- One of the sheets that make up a servo rotor's core, 36 mm long in two packs of 18. The core carries the magnets and brings 3.81 N m to the shaft.
- Shaft: knurled to 16.06, with a slot 3 wide whose floor lies 7 from the axis.
- Magnets: ten round each pack, flat underneath, 7.2 wide, 3 thick at the crown, glued on. A 0.2 wrap over them ends at 31 across.
- The stator round it has twelve slots, so the magnets cog every 6°; the two packs should cancel this.
- Sheets must leave the press as a firm pack: 35 of these and an end sheet, a part of its own, with holes for the last pegs and no pegs. The two packs meet at their end sheets.
- About 110 °C.
- 1,400,000 a year.

Working inward from the wrap gives the seat: 15.5 less 0.2 less 3 puts the magnets' flats 12.3 mm from the axis. Low ribs up to radius 13.4 part the flats and place each magnet with 0.1 mm a side while the glue sets.

To cancel a 6° cogging, the packs must stand 3° apart. Two dies could do that, but one is enough: the flats are set 1.5° off the tab that runs in the shaft's slot, and the second pack is the first turned over. The tab is 2.94 mm wide in the 3 mm slot. The 16 mm bore presses on the knurl.

The sheet is 0.5 mm M400-50A from a progressive die. Five half-sheared dimples, 1.2 mm across and 0.25 high, press each sheet into the next. They lie at radius 10.2, under every second magnet, in the solid ring between bore and flats.

The part in CadQuery (millimetres):

```python
"""Rotor lamination."""

import math
import cadquery as cq

LAMINATION_T = 0.5
DIMPLE_D, DIMPLE_H, DIMPLE_FIT = 1.2, 0.25, 0.01  # half-sheared interlocks: each sheet is pressed into the one before, in the die
CORE_D = 16
CORE_SLOT_W, CORE_SLOT_Y = 3, 7  # clocks the two rotor packs
POLES, STAGGER = 10, 3
POLE_ANGLE = 90 + STAGGER / 2  # off the tab by half the stagger: the second pack is the first, turned over
CORE_FLAT, CORE_RIB_R = 12.3, 13.4
TAB_W, TAB_Y = CORE_SLOT_W - 0.06, CORE_SLOT_Y + 0.15
CORE_DIMPLE_R, CORE_DIMPLE_COUNT = 10.2, 5
MAGNET_W = 7.2
MAGNET_T = 3
MAGNET_PLAY = 0.2


def polar(radius, angle):
    return radius * math.cos(math.radians(angle)), radius * math.sin(math.radians(angle))


CORE_DIMPLES = [polar(CORE_DIMPLE_R, POLE_ANGLE + 180 + 360 / CORE_DIMPLE_COUNT * k) for k in range(CORE_DIMPLE_COUNT)]


def rotor_bore():
    """With a tab for the shaft's slot."""
    tab = (
        cq.Workplane("XY")
        .box(TAB_W, TAB_W, LAMINATION_T, centered=(True, False, False))
        .edges("|Z")
        .fillet(0.25)
        .translate((0, TAB_Y, 0))
    )
    return cq.Workplane("XY").circle(CORE_D / 2).extrude(LAMINATION_T).cut(tab)


def rotor_lamination():
    """Ten flats for the magnets, with a low rib between neighbours."""
    seat = (
        cq.Workplane("XY")
        .box(MAGNET_T, MAGNET_W + MAGNET_PLAY, LAMINATION_T, centered=(False, True, False))
        .edges("|Z")
        .fillet(0.25)
        .val()
    )
    return (
        cq.Workplane("XY")
        .circle(CORE_RIB_R)
        .extrude(LAMINATION_T)
        .polarArray(CORE_FLAT, POLE_ANGLE, 360, POLES)
        .eachpoint(lambda loc: seat.moved(loc), combine="cut")
        .cut(rotor_bore())
    )


dimples = cq.Workplane("XY").pushPoints(CORE_DIMPLES)

result = (
    rotor_lamination()
    .union(dimples.circle((DIMPLE_D + DIMPLE_FIT) / 2).extrude(LAMINATION_T + DIMPLE_H))
    .cut(dimples.circle(DIMPLE_D / 2).extrude(DIMPLE_H))
)
```
